Please design the cover over the front of our inspection robot: sloping top, shoulders and flanks in one. It must slide off forward. Dimensions in mm from the road under the robot's middle (x across, y forward, z up).

- The outer surface continues the rear cover: flanks at x = ±310, shoulder radius 80, top falling forward at 27 degrees from y 118, z 490.
- Seen from the side, the rear cover's front edge climbs from y -192, z 246 through y -48, z 405 to y 114, z 482. Stay ahead of it.
- A fixed arch lies beneath, with its flanks at x = ±307.5 and its top 2 below our outer surface.
- M6 nuts wait on each flank at y -120, 20 and 150, z 267.
- The front panel joins it for good. In plan that panel tapers from x = ±310 at y 235 to ±205 at y 410.
- The lower edge is at z 246.
- A gas detector 35 across looks out of each flank at y -5, z 376, and needs open air.

It sees knocks, rain and mud. We need 40 a year.

Only 2.5 mm lies between the outer surface and the arch's flank. A 2 mm sheet leaves 0.5 a side for paint and for sliding.

I choose 5052-H32, laser cut, with both shoulders rolled. A constant radius of 80 can be rolled, so 40 a year need no press tool. The alloy welds well to the front panel and stands the weather once powder coated.

The flanks run back as two long points to y -189, which brings all three M6 nuts a side under the shell. Their rear edge climbs in four straight lines and passes about 10 mm below the gas detector's opening. The lowest of these lines keeps 3 mm ahead of the rear cover's edge. The sloping top begins only at about y 227, so the arch shows behind it.

The screw holes are 7.5, which gives an M6 screw 0.75 all round to take up the errors of two weldments. At the front the sheet is trimmed to the panel's taper, so that the two meet along a weldable seam.

The part in FreeCAD (millimetres):

```python
"""Nose shell."""

import math

import FreeCAD as App
import Part
from FreeCAD import Vector

SKIN_T = 2
BODY_X = 310
SILL_Z = 246
DECK_Z = 490
SHOULDER_R = 80
DECK_FRONT_Y = 118
FRONT_SLOPE = 27
CHEEK_Y = 235
NOSE_Y = 410
NOSE_X = 205
CORNER_R = 20
NOSE_EDGE = [(-189, SILL_Z), (-160, 278), (-40, 342), (65, 358), (250, 445)]  # y, z of the nose's rear edge
CHEEK_SCREWS_Y = (-120, 20, 150)
CHEEK_SCREW_Z = 267
FAR = 1000
FRONT_FACE = App.Placement(Vector(0, DECK_FRONT_Y, DECK_Z), App.Rotation(Vector(1, 0, 0), -FRONT_SLOPE))

ALONG = FRONT_FACE.Rotation.multVec(Vector(0, 1, 0))  # down the front face
UP = FRONT_FACE.Rotation.multVec(Vector(0, 0, 1))  # out of the front face
SHOULDER_X = BODY_X - SHOULDER_R


def outline(points):
    """A face through corners."""
    return Part.Face(Part.makePolygon(points + points[:1]))


def end_prism(y_wide, y_end, x_end):
    """The room inside a tapered end of the cover."""
    way = 1 if y_end > y_wide else -1
    x0, x1, y1, radius = BODY_X - SKIN_T, x_end - SKIN_T, y_end - way * SKIN_T, CORNER_R - SKIN_T
    x0, y0 = 4 * x0 - 3 * x1, 4 * y_wide - 3 * y1
    room = outline([Vector(-x0, y0, 0), Vector(x0, y0, 0), Vector(x1, y1, 0), Vector(-x1, y1, 0)])
    room = room.extrude(Vector(0, 0, FAR))
    corners = [e for e in room.Edges
               if abs(e.CenterOfMass.z - FAR / 2) < 1 and abs(e.CenterOfMass.y - y1) < 1]
    return room.makeFillet(radius, corners)


def shoulder_point(radius, angle, along=0):
    """A point about the axis of the right shoulder, from the side (0) to the top (pi / 2)."""
    return FRONT_FACE.multVec(Vector(SHOULDER_X + radius * math.cos(angle), along,
                                     -SHOULDER_R + radius * math.sin(angle)))


def beyond(point, normal):
    """The room past a shoulder's end, square to the sheet, where a plane trims its inside."""
    angles = [math.radians(a) for a in range(-10, 101, 5)]
    edges = []
    for radius in (SHOULDER_R - 10, SHOULDER_R + 10):
        points = []
        for angle in angles:
            inside = shoulder_point(SHOULDER_R - SKIN_T, angle)
            along = (point - inside).dot(normal) / ALONG.dot(normal)
            points.append(shoulder_point(radius, angle, along))
        curve = Part.BSplineCurve()
        curve.interpolate(Points=points, Parameters=angles)
        edges.append(curve.toShape())
    return Part.makeRuledSurface(edges[0], edges[1]).extrude(ALONG * FAR)


# the room under the nose
nose = outline([Vector(-FAR, y, z) for y, z in [*NOSE_EDGE, (FAR, NOSE_EDGE[-1][1]), (FAR, SILL_Z)]])
core = nose.extrude(Vector(2 * FAR, 0, 0)).common(end_prism(CHEEK_Y, NOSE_Y, NOSE_X))

# top
top = outline([FRONT_FACE.multVec(Vector(x, y, -SKIN_T)) for x, y in
               [(-SHOULDER_X, -FAR / 2), (SHOULDER_X, -FAR / 2), (SHOULDER_X, FAR / 2), (-SHOULDER_X, FAR / 2)]])
top = top.common(core).Faces[0].extrude(UP * SKIN_T)

# side
side = outline([FRONT_FACE.multVec(Vector(BODY_X - SKIN_T, y, z)) for y, z in
                [(-FAR / 2, -FAR / 2), (FAR / 2, -FAR / 2), (FAR / 2, -SHOULDER_R), (-FAR / 2, -SHOULDER_R)]])
side = side.common(core).Faces[0].extrude(Vector(SKIN_T, 0, 0))

# shoulder
inner = [shoulder_point(SHOULDER_R - SKIN_T, math.radians(a), -FAR / 2) for a in (0, 45, 90)]
outer = [shoulder_point(SHOULDER_R, math.radians(a), -FAR / 2) for a in (0, 45, 90)]
profile = Part.Wire([
    Part.Arc(*inner).toShape(),
    Part.LineSegment(inner[2], outer[2]).toShape(),
    Part.Arc(*outer[::-1]).toShape(),
    Part.LineSegment(outer[0], inner[0]).toShape(),
])
shoulder = Part.Face(profile).extrude(ALONG * FAR)
(rear_y0, rear_z0), (rear_y1, rear_z1) = NOSE_EDGE[-2:]
shoulder = shoulder.common(beyond(Vector(0, rear_y0, rear_z0), Vector(0, rear_z0 - rear_z1, rear_y1 - rear_y0)))
shoulder = shoulder.cut(beyond(Vector(BODY_X - SKIN_T, CHEEK_Y, 0),
                               Vector(NOSE_Y - SKIN_T - CHEEK_Y, BODY_X - NOSE_X, 0)))

left = [s.mirror(Vector(0, 0, 0), Vector(1, 0, 0)) for s in (shoulder, side)]
part = top.multiFuse([shoulder, side, *left]).removeSplitter()

for y in CHEEK_SCREWS_Y:
    part = part.cut(Part.makeCylinder(7.5 / 2, 2 * FAR, Vector(-FAR, y, CHEEK_SCREW_Z), Vector(1, 0, 0)))

result = part
Part.show(result)
```
